This carriage joins a sample nest to a single guide block and to the belt that pulls it, in a shuttle between a chemistry cabinet and an analyser. Take the middle of the block's top as datum, with x along the travel. The block is 61.4 mm long and 34 wide, with four M4 threads on a 26 mm square; the nest above is 140 x 58 mm and is held by M4 screws at x = ±63 on the centre line. A 15 mm toothed belt runs with its tooth-side face at y = −26.2 and its middle at z = −8, and is clamped by a jaw 61 x 34 x 6 mm with two M4 screws 26 mm apart. The beam is a trough: its floor is at z = −28, its walls have their inner faces at y = −70 and y = 20 and their tops at z = 8, and end stops 25 mm wide and 27 high stand on it in line with the rail. The belt pulls with 34 N at most, the nest carries 0.3 kg, and 40 carriages are needed yearly.

The loads are small; the narrow trough shapes the part. A leg must hang down to the belt, but between block and belt there is only 26.2 − 17 = 9.2 mm. My leg is 11 mm thick, to give the jaw's screw enough thread, so it stands behind the block, from x = −93.5 to −32.5, 1.8 mm clear of its end. It ends 3 mm above the floor and passes the end stops with 2.7 mm to spare.

A 10 mm plate ties everything together and runs on to x = 70, so that the nest is supported over its whole length. Its edge at y = 18.5 clears the trough's near wall by 1.5 mm, and its top carries the nest 2 mm above that wall. The four screws into the block are countersunk because the nest lies on them. The belt's back sits in a recess 1.84 mm deep, and the jaw closes over its teeth.

Leg, plate and recess face different ways, so the piece is milled from one aluminium block in three set-ups and anodised.

The model, in CadQuery:

```python
"""Shuttle carriage. Its origin lies on the guide block's top; the leg behind the block holds the belt"""

import math
import cadquery as cq

BLOCK_W = 34
GUIDE_H = 28
BLOCK_PITCH = 26
BELT_PITCH, BELT_W, PULLEY_TEETH, BELT_Z = 5, 15, 20, 20  # HTD 5M; the belt's middle stands BELT_Z off its base
BELT_BACK = 1.17
BELT_LAND = 0.57
PITCH_R = BELT_PITCH * PULLEY_TEETH / (2 * math.pi)
LAND_R = PITCH_R - BELT_LAND
JAW_L = 61
JAW_W = 34
JAW_SCREW = 13
SHUTTLE_RAIL_V = 25
SHUTTLE_BELT_V = -16.5
SHUTTLE_CLAMP_U = -63
SHUTTLE_PLATE_T = 10
NEST_U = (-70, 70)
NEST_SCREWS = (-63, 63)
M4_PITCH, M4_CLEARANCE = 0.7, 4.5
M4_HEAD = 2.24 * 4  # ISO 10642

face, belt = SHUTTLE_BELT_V + LAND_R - SHUTTLE_RAIL_V, BELT_Z - GUIDE_H
start = SHUTTLE_CLAMP_U - JAW_L / 2
length = NEST_U[1] - start
leg_bottom = belt - JAW_W / 2
belt_bottom = belt - BELT_W / 2 - 0.3

plate = cq.Workplane(origin=(start, face, 0)).box(
    length, BLOCK_W / 2 + 1.5 - face, SHUTTLE_PLATE_T, centered=False
)
leg = cq.Workplane(origin=(start, face, leg_bottom)).box(JAW_L, 11, -leg_bottom, centered=False)
belt_slot = cq.Workplane(origin=(start, face, belt_bottom)).box(
    length, BELT_LAND + BELT_BACK + 0.1, -belt_bottom, centered=False
)

part = plate.union(leg).cut(belt_slot)

# The thread, and the core hole three pitches deeper
part = (
    part.copyWorkplane(cq.Workplane("XZ", origin=(0, face, 0)))
    .pushPoints([(SHUTTLE_CLAMP_U, belt - JAW_SCREW)])
    .hole(4, 11)
    .pushPoints([(SHUTTLE_CLAMP_U, belt + JAW_SCREW)])
    .hole(4, 10)
    .pushPoints([(SHUTTLE_CLAMP_U, belt + JAW_SCREW)])
    .hole(4 - M4_PITCH, 10 + 3 * M4_PITCH)
)

# Holes for ISO 10642 screws into the guide block, and the nest's screw holes
part = (
    part.copyWorkplane(cq.Workplane("XY", origin=(0, 0, SHUTTLE_PLATE_T)))
    .rarray(BLOCK_PITCH, BLOCK_PITCH, 2, 2)
    .cskHole(M4_CLEARANCE, M4_HEAD, 90)
    .pushPoints([(x, 0) for x in NEST_SCREWS])
    .hole(4, SHUTTLE_PLATE_T)
)

result = part
```
